Hair scissors need a steady pull at their pivot, and a hand-turned dial sets it through this spring. Datum: pivot axis, z = 0 on the steel face under the spring, +y to the tips.

- The steel face is flat and has a blind hole at y = −13, 2.4 mm across and 1.6 deep, to stop the spring from turning.
- The dial is 9.2 mm across, with its underside nominally at z = 0.9. Its hub, 4.2 mm across, passes through the spring.
- Sixteen round notches, 0.13 mm deep and 1.1 wide, lie under the dial on a radius of 3.6 mm. The spring must click into them.
- Force: about 11 N with the dial at z = 0.9, some left when the dial rises 0.15 mm, and about 19 N when it sinks 0.15 mm.
- Room: 10 mm wide, from y = −14.5 to 7.5.
- Wet surroundings, 6,000 a year.

A flat strip fits under 0.9 mm where a coil would not. I stamp it from 0.3 mm stainless 420 in a progressive die, then harden and plate it.

The strip is arched. It rests on its nose and tail, 19.4 mm apart, and its flat middle carries the dial. Both ends are free to slide as it flattens. The long span keeps it soft enough for fine setting, at an estimated 50 N/mm, still to be tested.

The model shows the strip free, with its flat middle at the fitted height. Stamped to its fitted shape, it would give no force with the dial at z = 0.9, where 11 N is needed. So the nose is bent 3° and the tail 3.5° further down than they sit under the dial, measured on the finished spring, and they reach about 0.2 and 0.4 mm below z = 0. Pressing the strip down by the nose's 0.2 mm takes 0.2 × 50 = 10 N. The tail's further 0.2 mm adds only about 0.5 N, as it mostly moves load from the nose to the tail. Together that is about 11 N.

The 4.4 mm hole for the hub leaves about 4.4 mm of strip. The dial presses near the ends of the flat, about 4 mm from the nose and 8 mm from the tail. At 19 N the bending moment between them is 19 × 4 × 8 / 12 = about 50 N mm, so the stress is 50 / (4.4 × 0.3² / 6) = about 750 MPa. That is why the strip must be hardened.

Behind the tail a tab 1.6 mm wide bends down 1.3 mm into the blind hole. A pip 0.1 mm high is embossed at the notch radius. It is lower than the notches are deep, so the dial rests on the strip and not on the pip.

The model, in OpenSCAD:

```openscad
// Leaf spring, drawn free. Arched between nose and tail, which rest loose on z = 0
// once the dial is on, and slide as it flattens; the tab behind the tail points down.

$fn = 96;
ARC_STEPS = 24;  // segments in each rounded corner
eps = 0.01;

HALF_T = 2.5;  // how far the outline's prism reaches above and below z = 0
LEAF_T = 0.3;
LEAF_ARCH = 0.6;  // as fitted
LEAF_FREE = [3, 3.5];  // degrees by which nose and tail are bent further down than they sit; [0, 0] draws the strip as fitted
LEAF_NOSE_Y = 6.8;
LEAF_TAIL_Y = -12.6;
LEAF_SIDE = [[2.8, LEAF_NOSE_Y, 2.8], [4.7, 0, 16], [3.7, -8.3, 15], [2.1, LEAF_TAIL_Y, 1.1]];
LEAF_KNEES = [3.1, -5.6];  // the flat between them carries the dial
LEAF_KNEE_R = 3;
LEAF_HOLE = 4.4;
TAB_W = 1.6;
TAB_R = 0.45;
TAB_DEPTH = 1.3;
PIP_D = 0.5;
PIP_H = 0.1;
CLICK_R = 3.6;
DIAL_D = 9.2;

function unit(v) = v / norm(v);
function reversed(list) = [for (i = [len(list) - 1 : -1 : 0]) list[i]];

// The points of an arc of radius r that rounds the corner p between its neighbours.
function corner_arc(last, p, next, r) =
    let (
        to_last = unit(last - p),
        to_next = unit(next - p),
        half = acos(to_last * to_next) / 2,
        reach = r / tan(half),
        centre = p + unit(to_last + to_next) * r / sin(half),
        u = p + to_last * reach - centre,
        v = p + to_next * reach - centre,
        start = atan2(u.y, u.x),
        turn = atan2(u.x * v.y - u.y * v.x, u * v)
    )
    [for (k = [0 : ARC_STEPS])
        let (a = start + turn * k / ARC_STEPS)
        centre + r * [cos(a), sin(a)]];

// A profile inside corners [x, y, radius].
module rounded(corners) {
    n = len(corners);
    points = [for (c = corners) [c.x, c.y]];
    polygon([for (i = [0 : n - 1])
        each corners[i][2] == 0
            ? [points[i]]
            : corner_arc(points[(i + n - 1) % n], points[i], points[(i + 1) % n], corners[i][2])]);
}

module leaf_outline() {
    rounded([each [for (c = LEAF_SIDE) [-c.x, c.y, c[2]]], each reversed(LEAF_SIDE)]);
}

// The point, turned about the knee by an angle in degrees.
function bent(point, knee, angle) =
    let (d = point - knee)
    knee + [d.x * cos(angle) - d.y * sin(angle), d.x * sin(angle) + d.y * cos(angle)];

tab_y = LEAF_TAIL_Y - TAB_R - LEAF_T / 2;
tail_slope = LEAF_ARCH / (LEAF_KNEES[1] - LEAF_TAIL_Y);
middle = [
    [LEAF_NOSE_Y, 0],
    [LEAF_KNEES[0], LEAF_ARCH],
    [LEAF_KNEES[1], LEAF_ARCH],
    [tab_y, (tab_y - LEAF_TAIL_Y) * tail_slope],
    [tab_y, -TAB_DEPTH - LEAF_T / 2]
];

// the middle line, with nose and tail turned down about their knees to the free shape
fitted = [for (p = middle) p + [0, LEAF_T / 2]];
line = [
    bent(fitted[0], fitted[1], -LEAF_FREE[0]),
    fitted[1],
    fitted[2],
    bent(fitted[3], fitted[2], LEAF_FREE[1]),
    bent(fitted[4], fitted[2], LEAF_FREE[1])
];

// the strip's two sides, half a thickness either way from its middle line
normals = [for (i = [0 : len(line) - 2])
    let (d = unit(line[i + 1] - line[i]))
    [d.y, -d.x]];
steps = [for (i = [0 : len(line) - 1])
    let (m = normals[max(i - 1, 0)], n = normals[min(i, len(normals) - 1)])
    (m + n) * (LEAF_T / 2 / (1 + m * n))];
radii = [0, LEAF_KNEE_R, LEAF_KNEE_R, TAB_R, 0];
upper = [for (i = [0 : len(line) - 1])
    let (p = line[i] + steps[i])
    [p.x, p.y, radii[i] > 0 ? radii[i] + LEAF_T : 0]];
lower = [for (i = [0 : len(line) - 1])
    let (p = line[i] - steps[i])
    [p.x, p.y, radii[i]]];

module strip() {
    rotate([90, 0, 90])
        linear_extrude(height = 2 * DIAL_D, center = true)
            rounded([each upper, each reversed(lower)]);
}

module blank() {
    linear_extrude(height = 2 * HALF_T, center = true)
        difference() {
            union() {
                leaf_outline();
                translate([0, LEAF_TAIL_Y]) square([TAB_W, 4], center = true);
            }
            circle(d = LEAF_HOLE);
        }
}

// A cone on z = 0, with a foot that reaches eps below it.
module pip() {
    rotate_extrude()
        polygon([
            [0, -eps],
            [PIP_D / 2 + PIP_H, -eps],
            [PIP_D / 2 + PIP_H, 0],
            [PIP_D / 2, PIP_H],
            [0, PIP_H]
        ]);
}

module leaf() {
    difference() {
        union() {
            intersection() {
                strip();
                blank();
            }
            translate([0, -CLICK_R, LEAF_ARCH + LEAF_T]) pip();
        }
        translate([0, -CLICK_R, LEAF_ARCH]) pip();
    }
}

leaf();
```
